Between a turntable and the column that stands on it we need a base for the column. Its load is about 6 kg, plus 2 kg hung 155 mm in front of the turning axis. Sizes are from that axis, with x to the rear.

The turntable is Ø100, with a Ø36 spigot 3 mm high, M6 threads on an 86 mm circle at ±15° and ±118°, and a Ø4 dowel at x = -42. Two uprights, 8 mm thick, stand at y = ±32.5 from x = -11 to 69, with M4 threads in their feet at x = 0, 29 and 58. Leads run over the top and down the middle, held by two clips that need M4 threads at (-46, -40) and (-47.5, 40). Beakers stand on an arc round the axis, so nothing may swing beyond 118 mm. Production is 40 a year.

The load is light: 20 N at 155 mm is 3 N m. Screw heads set the thickness, not strength. In 10 mm of 6061 plate the M6 heads sink 6.5 mm from above and keep 3.5 mm under them. The M4 heads sink 4.5 mm from below, so the plate lies flat on the turntable.

It is milled underside first. The 36.05 mm bore and the dowel hole then come from one set-up, and they decide where the column stands and which way it faces. The bore goes right through and lets the leads down.

The rear edge at x = 69 is flush with the uprights. The plate is 124 mm wide and reaches forward to x = -95. With 6 mm corner radii its front corners sweep 111 mm, 7 mm inside the limit.

The model, in build123d:

```python
"""Foot plate."""

from collections import namedtuple
from math import cos, radians, sin
from build123d import *

PITCH = {3: 0.5, 4: 0.7, 5: 0.8, 6: 1.0, 8: 1.25}  # ISO 261 coarse
TAP_DRILL = {3: 2.5, 4: 3.3, 5: 4.2, 6: 5.0, 8: 6.8}
CLEARANCE = {3: 3.4, 4: 4.5, 5: 5.5, 6: 6.6}  # ISO 273 medium
COUNTERBORE = {3: 6.5, 4: 8, 5: 10, 6: 11}
SINK = {3: 3.3, 4: 4.5, 5: 5.5, 6: 6.5}  # depth that hides a cap head
SUNK_HEAD = 2.24  # ISO 10642 head, in diameters
PILOT_PITCHES = 2  # a blind tap drill runs so far past its thread
LEAD_IN = 0.5
DOWEL_PLAY = 0.02
CLIP_LEG = 8
LEAD_CLIP_D = 7
SENSOR_CLIP_D = 4
PLATE_CLIP_AT = (-36, 40)
TABLE_PCD, TABLE_SCREW_ANGLES = 86, (-118, -15, 15, 118)  # before the gussets and between them, where a key reaches
TABLE_DOWEL = (-42, 0)
PLATE_FRONT, PLATE_BACK, PLATE_W, PLATE_T, PLATE_CORNER, PLATE_BORE = -95, 69, 124, 10, 6, 36.05
GUSSET_X = -11
GUSSET_T = 8
GUSSET_FOOT_SCREWS = (11, 40, 69)
WEB_W = 57
GUSSET_Y = (WEB_W + GUSSET_T) / 2
Holes = namedtuple("Holes", "kind size way points depth blind sink", defaults=(False, 0))
WAYS = {"+X": (1, 0, 0), "-X": (-1, 0, 0), "+Y": (0, 1, 0), "-Y": (0, -1, 0), "+Z": (0, 0, 1), "-Z": (0, 0, -1)}


def on(way, level, points):
    """A face's side and its points; each point gives the two coordinates that lie in the face."""
    k = "XYZ".index(way[1])
    return way, [(*p[:k], level, *p[k:]) for p in points]


def polar(radius, angles):
    return [(radius * cos(radians(a)), radius * sin(radians(a))) for a in angles]


def both(a, others):
    return [(s * a, b) for s in (-1, 1) for b in others]


TABLE_SCREWS = polar(TABLE_PCD / 2, TABLE_SCREW_ANGLES)
PLATE_HOLES = {
    "table": Holes("clear", 6, *on("+Z", PLATE_T, TABLE_SCREWS), PLATE_T, sink=SINK[6]),
    "dowel": Holes("ream", 4 + DOWEL_PLAY, *on("-Z", 0, [TABLE_DOWEL]), PLATE_T),
    "clips": Holes("tap", 4, *on("+Z", PLATE_T, [(PLATE_CLIP_AT[0] - d / 2 - CLIP_LEG, side * PLATE_CLIP_AT[1]) for side, d in ((-1, SENSOR_CLIP_D), (1, LEAD_CLIP_D))]), PLATE_T),
    "gussets": Holes("clear", 4, *on("-Z", 0, [(GUSSET_X + x, y) for y, x in both(GUSSET_Y, GUSSET_FOOT_SCREWS)]), PLATE_T, sink=SINK[4])}
HIGH = (Align.CENTER, Align.CENTER, Align.MAX)


def mouths(holes):
    return [Plane(p, z_dir=WAYS.get(holes.way, holes.way)).location for p in holes.points]


def drill(table):
    """Cuts a table's holes into the part being built."""
    for holes in table.values():
        d, deep = holes.size, holes.depth
        steps = {"tap": [(d, deep)], "ream": [(d, deep)], "drill": [(d, deep)]}.get(holes.kind) or [(CLEARANCE[d], deep)]
        if holes.kind == "tap" and holes.blind:
            steps.append((TAP_DRILL[d], deep + PILOT_PITCHES * PITCH[d]))
        if holes.sink:
            steps.append((COUNTERBORE[d], holes.sink))
        with Locations(*mouths(holes)):
            for across, depth in steps:
                Cylinder(across / 2, depth, align=HIGH, mode=Mode.SUBTRACT)
            if holes.kind == "sunk":
                Cone(d / 2, SUNK_HEAD * d / 2, (SUNK_HEAD - 1) * d / 2, align=HIGH, mode=Mode.SUBTRACT)


def seat(way, at, d, depth, lead_in=LEAD_IN):
    """A bore with a lead-in at its mouth."""
    with Locations(Plane(at, z_dir=WAYS[way])):
        Cylinder(d / 2, depth, align=HIGH, mode=Mode.SUBTRACT)
        Cone(d / 2, d / 2 + lead_in, lead_in, align=HIGH, mode=Mode.SUBTRACT)


with BuildPart() as plate:
    with BuildSketch():
        with Locations(((PLATE_FRONT + PLATE_BACK) / 2, 0)):
            RectangleRounded(PLATE_BACK - PLATE_FRONT, PLATE_W, PLATE_CORNER)
    extrude(amount=PLATE_T)
    seat("-Z", (0, 0, 0), PLATE_BORE, PLATE_T)
    drill(PLATE_HOLES)

result = plate.part
```
